This is the visible front and sides of a floor-standing robot dock with 230 V parts inside, 30,000 a year; all positions are from the floor under the middle of its front, with y going back. It closes round a bay frame whose face is at y = 51, 402 mm wide from z = 23 to 139.5, on a base 402.6 mm wide, with screws coming forward at x = ±178, z = 160, and round a tank deck topping out at z = 448, with screws at x = ±130, z = 238 on faces at y = 24. A control panel screws on in front at x = ±42, z = 280 and 370, with its lead at x = 0, z = 365; a 425 mm wide rear cover meets it at y = 231 with grooves 1.4 mm wide and 4.3 deep; base pillars end at x = ±205.4, y = 130, z = 5.9; the ramp reaches back to y = 18, z = 23, and its arms fill the lower front corners to y = 38, z = 14.2; and hands must reach tank handles at x = ±204, z = 423 to 448.

Mains parts inside call for a flame-retardant housing, and the shape has screw bosses on its back, so it is moulded in ABS V0 with 2.5 mm walls.

Front and sides are one U-shaped piece, which leaves no seam on the visible corners. The sides spread from 420.6 mm at the front to 425 at the rear, so the core draws out backward. The narrow strips that top the lower front corners, from y = 18 to 88, would scuff if they lay level along that draw, so they rise 0.6° toward the rear, 0.7 mm in all. The front slopes back from z = 213 and reaches y = 47 at z = 137, where it meets the bay frame.

Behind a sloping edge the side walls drop to z = 406, which bares the handles. The bosses for frame and deck point backward, so no screw shows in front. With pilot holes for the screws alone, the two deck bosses would be solid and 6.4 mm thick up to y = 13, and the two frame bosses solid and 6.7 mm thick for the first 2.8 mm behind the sloping wall, up to y = 38.5; all four would draw sink marks on the 2.5 mm front. So the pilot holes run on to y = 2.5 in the deck bosses and to y = 36 in the frame bosses, which leaves rings 2.3 and 2.4 mm thick; the first mouldings will show whether a mark remains. The deck bosses' core pins are slender, 21.5 mm long and 2.3 mm thick at most, so they are inserts that can be changed.

Long free edges would gape. A tongue 1.2 mm thick and 4 long enters each groove of the rear cover, and a sill along the front half of each lower edge is screwed up into the base pillar. The sill is 2.5 mm thick at its screw and, for draft, 4.4 mm at its front end, which may leave a sink mark on the side wall close to the floor.

The part in CadQuery (millimetres):

```python
"""Dock shell."""

import math
import cadquery as cq

DRAFT = 1
STEEP = 0.6
PILOT_DRAFT = 0.55
DOCK_COVE = 1.25
GATE_ROOM = 0.6  # the relief for a neighbour's gate
PILOT, CLEAR, BOSS = 2.3, 3.2, 6  # for thread-forming screws 2.9
DOCK_W = 212.5
DOCK_H = 448
DOCK_R = 32
DOCK_WALL = 2.5
NOSE_W = 210.3
SHELL_Y = 231
LEDGE_Z = 406
NOTCH_Y = (65, 94)
TONGUE, SILL_Z, SILL_SCREWS = 4, (3.4, 5.9), [(s * 205.4, 130) for s in (1, -1)]  # hold the shell's sides along their rear and lower edges
CHIN_Z, THROAT, BAND = 213, (87, 72), (12, 8.5, 6)  # the bevel round the bay: its width, its depth and its drop at the foot
BAY_Z = 137
BAY_Y = (51, 186)
POST_W = 200
BASE_Z = 23
SOLE_Z = 1
RAMP_Y = (-168, 18)
CLIP_Y = 38
LOW_TABS, HIGH_TABS = [(s * 178, 160) for s in (1, -1)], [(s * 130, 238) for s in (1, -1)]
PANEL_SCREWS = [(s * 42, z) for s in (1, -1) for z in (280, 370)]


def outline(path, *corners):
    """A polygon on a workplane; a corner's third number is its radius."""
    for i, corner in enumerate(corners):
        before, after = corners[i - 1], corners[(i + 1) % len(corners)]
        at, radius = cq.Vector(*corner[:2]), corner[2] if len(corner) > 2 else 0
        a, b = ((cq.Vector(*p[:2]) - at).normalized() for p in (before, after))
        half = a.getAngle(b) / 2
        start = at + a * (radius / math.tan(half)) if radius else at
        path = path.lineTo(start.x, start.y) if i else path.moveTo(start.x, start.y)
        if radius:
            middle = at + (a + b).normalized() * (radius * (1 / math.sin(half) - 1))
            end = at + b * (radius / math.tan(half))
            path = path.threePointArc((middle.x, middle.y), (end.x, end.y))
    return path.close()


def pins(places, d, start, end, draft):
    """Round pins along y at places (x, z), of diameter d at start, narrowing to end."""
    height = abs(end - start)
    way = cq.Vector(0, math.copysign(1, end - start), 0)
    tip = d / 2 - height * math.tan(math.radians(draft))
    cones = [cq.Solid.makeCone(d / 2, tip, height, cq.Vector(x, start, z), way) for x, z in places]
    return cq.Workplane(obj=cq.Compound.makeCompound(cones))


def dock_plan(z, by=0, rear=SHELL_Y):
    """The shell seen from above: its sides open toward the rear, for draft."""
    half = lambda y: NOSE_W + (DOCK_W - NOSE_W) * y / SHELL_Y - by
    return outline(
        cq.Workplane("XY", origin=(0, 0, z)),
        (-half(rear), rear),
        (-half(by), by, DOCK_R - by),
        (half(by), by, DOCK_R - by),
        (half(rear), rear),
    )


def throat(x, back=0, down=0):
    """The air under the chin, seen from the side. Its floor rises from the ramp toward the rear, for draft."""
    y, z = THROAT
    floor = lambda at: BASE_Z - down + (at - RAMP_Y[1]) * math.tan(math.radians(STEEP))
    return outline(
        cq.Workplane("YZ", origin=(x, 0, 0)),
        (back - 40, CHIN_Z + 40 * (CHIN_Z - z) / y),
        (y + back, z, 14 + back),
        (y + 1 + back, floor(y + 1 + back), 8 + down),
        (back - 40, floor(back - 40)),
    )


def chin_cutter(wall=0):
    width, back, down = BAND
    edge = POST_W + 1 - wall / 2
    narrow, wide = (1.2 * wall, wall), (1.2 * wall + back, wall + down)
    sections = ((-edge - width, wide), (-edge, narrow), (edge, narrow), (edge + width, wide))
    return cq.Solid.makeLoft([throat(x, *size).val() for x, size in sections], True)


def notch():
    """The air over the ledge that the tanks' handles lie above, seen from the side."""
    y0, y1 = NOTCH_Y
    slope = (y1 - y0) / (DOCK_H - LEDGE_Z)
    return outline(cq.Workplane("YZ"), (y0 - 5 * slope, DOCK_H + 5), (y1, LEDGE_Z, 6), (280, LEDGE_Z), (280, DOCK_H + 5))


def ramp_room():
    return outline(
        cq.Workplane("YZ"),
        (-5, -5),
        (CLIP_Y + 0.4, -5),
        (CLIP_Y + 0.4, 14.6),
        (RAMP_Y[1] + 0.3, 14.6),
        (RAMP_Y[1] + 0.3, 40),
        (-5, 40),
    )


shell = dock_plan(SOLE_Z).extrude(DOCK_H - SOLE_Z).cut(chin_cutter())

# The hollow, rounded where the throat's bevel meets its sides
hollow = dock_plan(0, DOCK_WALL, SHELL_Y + 5).extrude(DOCK_H + 1).cut(chin_cutter(DOCK_WALL))
hollow = (
    hollow.edges()
    .filter(lambda e: e.geomType() == "BSPLINE" and abs(e.Center().x) > 207 and DOCK_R < e.Center().y < SHELL_Y)
    .fillet(DOCK_COVE)
)
shell = shell.cut(hollow)

bay = cq.Workplane("XY").box(2 * (POST_W + 1.4), 125, BAY_Z + 5, centered=(True, False, False)).translate((0, -5, -5))
shell = shell.cut(bay)
shell = shell.cut(ramp_room().extrude(220, both=True)).cut(notch().extrude(220, both=True))

# Bosses for the bay frame and the tank deck, piloted down to the front wall so that it sinks less; holes for the panel
shell = shell.union(pins(LOW_TABS, 7, 28, BAY_Y[0], DRAFT).cut(chin_cutter(1)))
shell = shell.cut(pins(LOW_TABS, PILOT, BAY_Y[0], 36, PILOT_DRAFT))
shell = shell.union(pins(HIGH_TABS, BOSS + 0.4, DOCK_WALL, 24, DRAFT))
shell = shell.cut(pins(HIGH_TABS, PILOT, 24, DOCK_WALL, PILOT_DRAFT))
front = cq.Workplane("XZ", origin=(0, DOCK_WALL, 0))
shell = shell.cut(front.pushPoints(PANEL_SCREWS).circle(CLEAR / 2).extrude(DOCK_WALL))
shell = shell.cut(front.center(0, 365).circle(5).extrude(DOCK_WALL))
gate = (
    cq.Workplane("XZ", origin=(0, DOCK_WALL, DOCK_H))
    .rect(16, 10)
    .extrude(GATE_ROOM)
    .edges("|Y")
    .fillet(2)
)
shell = shell.cut(gate)  # clears the top deck's gate

# A tongue along each rear edge, and a sill along each lower one
x0, x1 = DOCK_W - DOCK_WALL, DOCK_W - 1.3
z0, z1 = SILL_Z[0], LEDGE_Z - 8
tongues = (
    cq.Workplane("ZX", origin=(0, SHELL_Y, 0))
    .pushPoints([((z0 + z1) / 2, s * (x0 + x1) / 2) for s in (1, -1)])
    .rect(z1 - z0, x1 - x0)
    .extrude(TONGUE, taper=DRAFT)
)
shell = shell.union(tongues)

start, y = CLIP_Y + 0.4, SILL_SCREWS[0][1]
taper = (y - start) * math.tan(math.radians(STEEP))
x0, x1 = POST_W + 1.6, NOSE_W + 0.1
z0, z1 = SILL_Z[0] - taper, SILL_Z[1] + taper
sills = (
    cq.Workplane("ZX", origin=(0, start, 0))
    .pushPoints([((z0 + z1) / 2, s * (x0 + x1) / 2) for s in (1, -1)])
    .rect(z1 - z0, x1 - x0)
    .extrude(y + 6 - start, taper=STEEP)
)
shell = shell.union(sills)
shell = shell.cut(
    cq.Workplane("XY", origin=(0, 0, SOLE_Z))
    .pushPoints(SILL_SCREWS)
    .circle(CLEAR / 2)
    .extrude(SILL_Z[1] + 1 - SOLE_Z)
)

result = shell
```
